Needed: the last idling gear before the output gear in a robot's wheel drive, 40,000 a year. Heights are from the end face of the gear below it on the same pin.

- Pin: 2 mm steel, fixed. The housing's floor is at 7.72 mm.
- Driven by a 13-tooth pinion, module 0.6, shifted by 0.35 module, 11 mm away, up to 2.6 mm high.
- Drives an unshifted 27-tooth gear, module 0.6, on that same axis, from 2.72 to 7.42 mm high.
- Reduction over both meshes: about 5.3.
- The motor's pinion ends 7.9 mm from the pin's axis and reaches 2.5 mm high.
- A held wheel puts 36 N on a tooth of the 27-tooth gear.
- It runs with one greasing.

Both meshes share one spacing, so their tooth sums must match. With 23 teeth against 13 and 9 against 27, each pair has 36 teeth. The reduction is 23/13 x 27/9 = 5.3. Unshifted, they would stand 10.8 mm apart; shifting the 9-tooth pinion by 0.35 module adds 0.21 mm.

The wheel is 15 mm across its tips and passes the motor's pinion by 0.4 mm. Its face is 2.3 mm, within the reach of its driver.

The small pinion is the weak place. It meets the full 4.7 mm face of the output gear: 35.8 / (4.7 x 0.6 x 0.28) = 45 MPa at the root. Acetal yields at about 65, and the roots are rounded to 0.18 mm.

Injection moulding makes wheel and pinion in one. The gear is 7.48 mm long, with 0.12 mm of play at each end, and its 2.1 mm bore runs straight on the pin.

The part in FreeCAD (millimetres):

```python
"""Third gear. The wheel's end face is at z = 0, 0.12 above the brief's datum.

CEILING (the housing's floor), SECOND_Z and THIRD_Z count from the housing's seam, 0.38 below that datum.
"""

import math
import FreeCAD as App
import Part
from FreeCAD import Vector

BOX_W = 18.6
BOX_WALL = 1.2
RUN_PLAY = 0.1
LEAD_IN = 0.3
END_PLAY = 0.12
BOX_FACE = BOX_W / 2
CEILING = BOX_FACE - BOX_WALL
MODULE = 0.6
PRESSURE_ANGLE = 20
TOOTH_THINNING, ROOT_RADIUS = 0.04, 0.3  # mm, and modules
THIRD_TEETH = 23
THIRD_PINION_TEETH = 9
PINION_SHIFT = 0.35
PIN_D = 2
SECOND_Z, SECOND_FACE, THIRD_FACE, GEAR_GAP = -1.4, 1.6, 2.3, 0.3
THIRD_Z = SECOND_Z + SECOND_FACE + GEAR_GAP
THIRD_PINION_D = 7


def polar(radius, angle):
    return Vector(radius * math.cos(angle), radius * math.sin(angle), 0)


def bore(diameter, depth):
    """A hole from z = 0 upward, with its lead-in."""
    hole = Part.makeCylinder(diameter / 2, depth)
    return hole.fuse(Part.makeCone(diameter / 2 + LEAD_IN, diameter / 2, LEAD_IN))


def spur(teeth, height, shift=0, module=MODULE, tip_d=None):
    """Involute teeth with rounded roots, the first one on +X."""
    alpha, pitch = math.radians(PRESSURE_ANGLE), module * teeth / 2
    base, root = pitch * math.cos(alpha), pitch - module * (1.25 - shift)
    tip = tip_d / 2 if tip_d else pitch + module * (1 + shift)
    thickness = module * (math.pi / 2 + 2 * shift * math.tan(alpha)) - TOOTH_THINNING

    def half(r):
        roll = math.acos(min(1, base / r))
        return thickness / 2 / pitch + math.tan(alpha) - alpha - math.tan(roll) + roll

    flank = (root, base, (base + tip) / 2, tip)
    edges, step = [], 2 * math.pi / teeth
    for k in range(teeth):
        rising = [polar(r, k * step - half(r)) for r in flank]
        falling = [polar(r, k * step + half(r)) for r in reversed(flank)]
        curves = [Part.LineSegment(*rising[:2]), Part.Arc(*rising[1:]), Part.LineSegment(rising[-1], falling[0]),
                  Part.Arc(*falling[:3]), Part.LineSegment(*falling[2:]),
                  Part.LineSegment(falling[-1], polar(root, (k + 1) * step - half(root)))]
        edges += [c.toShape() for c in curves]
    blank = Part.Face(Part.Wire(edges)).extrude(Vector(0, 0, height))

    # upright edges at the tooth roots
    roots = [e for e in blank.Edges
             if abs(e.CenterOfMass.z - height / 2) < 0.01
             and math.hypot(e.CenterOfMass.x, e.CenterOfMass.y) < root + 0.01]
    return blank.makeFillet(ROOT_RADIUS * module, roots)


teeth = THIRD_TEETH
face = THIRD_FACE
height = CEILING - END_PLAY - THIRD_Z
pinion = spur(THIRD_PINION_TEETH, height, PINION_SHIFT, tip_d=THIRD_PINION_D)

gear = spur(teeth, face).fuse(pinion).removeSplitter()
gear = gear.cut(bore(PIN_D + RUN_PLAY, height))

result = gear
Part.show(result)
```
